- A small cap on the outside of a drone's battery bay, over the joint where an upright meets the floor plate.
- Datum: the upright's outer face, with z = 0 at the floor's underside.
- The floor is 3 mm thick and projects 2 mm past that face. Its edge runs straight past the joint, but may end 7 mm from the middle on one side.
- One M3 thread in the upright, at z = 21, at least 6 mm deep, holds the cap. It must not swing round on that screw.
- Uprights are 15 or 28 mm wide; one cap has to suit both.
- No load except knocks from crop and hands. Leave no sharp corner outside.
- Rain, pesticide, sun.
- 20,000 a year.

With one screw allowed, the floor's own edge has to stop the cap from turning. A groove 3.6 mm wide and 2.2 mm deep across the back slips over the 3 mm edge. It leaves 0.3 mm above and below and 0.2 mm in depth, so the cap still seats on the upright.

The outline is a drop: 9 mm radius round the floor's edge and 4 mm at the top, 25 mm between their centres. The screw stands 6 mm below the upper centre, where the cap is still wide enough for its head. The sides lean in 10°, so crop and fingers slide off. But the lean alone would leave the rim of the front face a bare 100° edge, and the brief allows no sharp corner outside. It is rounded to 1 mm; that leaves a flat 7.2 mm across for the screw's head. The back rim would be sharper still, 80°, and it hangs free down to 7 mm below the floor, where hands and crop reach it. It is rounded to 0.5 mm, in the mould's rear half; of the 2.5 mm rim round the core, 1.9 mm stays flat.

Glass-filled nylon stands the knocks and the chemicals, and injection moulding suits 20,000 small pieces. The body is 4.2 mm thick. I core the broad end from behind to leave a 2 mm face, which keeps it from sinking. Round the screw the nylon stays solid, so the head bears on the full thickness.

CAD program (build123d, mm):

```python
"""Rail foot, lying on its back: z = 0 is the upright's outer face and z runs outward.
y runs up, and y = 0 is 2 mm above the floor's underside, so the brief's z = 21 is y = 19 here."""

import math
from build123d import *

DRAFT = 1.5
CLEAR = {3: 3.4, 4: 4.5, 5: 5.5}
UP = (0, 0, 1)
SHEET = 3
FLOOR_Z = 95
RAIL_FOOT, RAIL_FOOT_T, RAIL_FOOT_Z, RAIL_FOOT_SCREW = (9, 4, 25), 4.2, 97, 19  # the drop's two radii and the distance between their centres; its thickness; the height of its lower centre on the drone; the screw's height above that centre
FLOOR_LEDGE = 2  # the floor stands so far past the uprights' outer faces
CUT = Mode.SUBTRACT


def lean(depth, angle=DRAFT):
    return abs(depth) * math.tan(math.radians(angle))


def polar(radius, angle):
    return radius * math.cos(math.radians(angle)), radius * math.sin(math.radians(angle))


def oblong(x0, x1, y0, y1, corner=0):
    if not corner:
        return [(x0, y0), (x1, y0), (x1, y1), (x0, y1)]
    c = corner
    return [(x0 + c, y0), (x1 - c, y0), (x1, y0 + c), (x1, y1 - c), (x1 - c, y1), (x0 + c, y1), (x0, y1 - c), (x0, y0 + c)]


def inset(points, by):
    """The outline with its edges moved inward, by one distance or by one for each edge."""
    edges = list(zip(points, [*points[1:], points[0]]))
    way = math.copysign(1, sum(a[0] * b[1] - a[1] * b[0] for a, b in edges))
    lines = []
    for (a, b), d in zip(edges, by if isinstance(by, list) else [by] * len(edges)):
        nx, ny = (way * v / math.dist(a, b) for v in (a[1] - b[1], b[0] - a[0]))
        lines.append((nx, ny, nx * a[0] + ny * a[1] + d))
    return [((c * q - b * r) / (a * q - b * p), (a * r - c * p) / (a * q - b * p)) for (a, b, c), (p, q, r) in zip([lines[-1], *lines], lines)]


def rim(points, z, on=Plane.XY, radius=0):
    """A closed outline at height z of a plane, its corners rounded to radius."""
    wire = Wire.make_polygon([(x, y, 0) for x, y in points])
    if radius:
        wire = Face(wire).fillet_2d(radius, wire.vertices()).outer_wire()
    return wire.moved(on.location * Pos(0, 0, z))


def stack(*levels, on=Plane.XY):
    """A faceted solid through (height, outline) or (height, outline, corner radius) levels."""
    return Solid.make_loft([rim(level[1], level[0], on, *level[2:]) for level in levels], ruled=True)


def prism(points, z0, z1, draft=0, radius=0, on=Plane.XY):
    """An outline extruded from z0 to z1; with draft it narrows on the way."""
    start = Face(rim(points, z0, on, radius))
    if not draft:
        return Solid.extrude(start, on.z_dir * (z1 - z0))
    if not radius:
        return stack((z0, points), (z1, inset(points, lean(z1 - z0, draft))), on=on)
    return extrude(start, abs(z1 - z0), on.z_dir * (z1 - z0), taper=draft, mode=Mode.PRIVATE).solid()


def turned(profile, on=Plane.XY):
    """A (radius, z) profile revolved about the plane's normal."""
    return Solid.revolve(Face(Wire.make_polygon([(r, 0, z) for r, z in profile])), 360, Axis.Z).moved(on.location)


def pins(places, d, z0, z1, draft=0, on=Plane.XY):
    """Round bosses or holes from z0 to z1, d across at z0; with draft they narrow on the way."""
    tip = d / 2 - math.copysign(lean(z1 - z0, draft), draft)
    return [turned([(0, z0), (d / 2, z0), (tip, z1), (0, z1)]).moved(on.location * Pos(x, y)) for x, y in places]


def drop(big, small, long):
    """A drop's outline: two arcs, so far apart along y, and their tangents."""
    angle = math.degrees(math.asin((big - small) / long))
    (x0, y0), (x1, y1) = polar(big, angle), polar(small, angle)
    return Face(Wire([Edge.make_three_point_arc((-x0, y0), (0, -big), (x0, y0)), Edge.make_line((x0, y0), (x1, long + y1)),
                      Edge.make_three_point_arc((x1, long + y1), (0, long + small), (-x1, long + y1)), Edge.make_line((-x1, long + y1), (-x0, y0))]))


big, deep, under = RAIL_FOOT[0], FLOOR_LEDGE + 0.2, FLOOR_Z - RAIL_FOOT_Z
with BuildPart() as foot:
    extrude(drop(*RAIL_FOOT), RAIL_FOOT_T, UP, taper=10)
    fillet(foot.faces().sort_by(Axis.Z)[-1].edges(), 1)  # the front rim, for hands and crop
    fillet(foot.faces().sort_by(Axis.Z)[0].edges(), 0.5)  # the back rim, which hangs free below the floor
    extrude(drop(big - 2.5, 4, 10), deep, UP, taper=3, mode=CUT)  # cored
    add(prism(oblong(-big - 1, big + 1, under - 0.3, under + SHEET + 0.3), 0, deep, DRAFT), mode=CUT)  # the floor's edge keeps it from turning
    add(pins([(0, RAIL_FOOT_SCREW)], CLEAR[3], 0, RAIL_FOOT_T, 1), mode=CUT)

result = foot.part
```
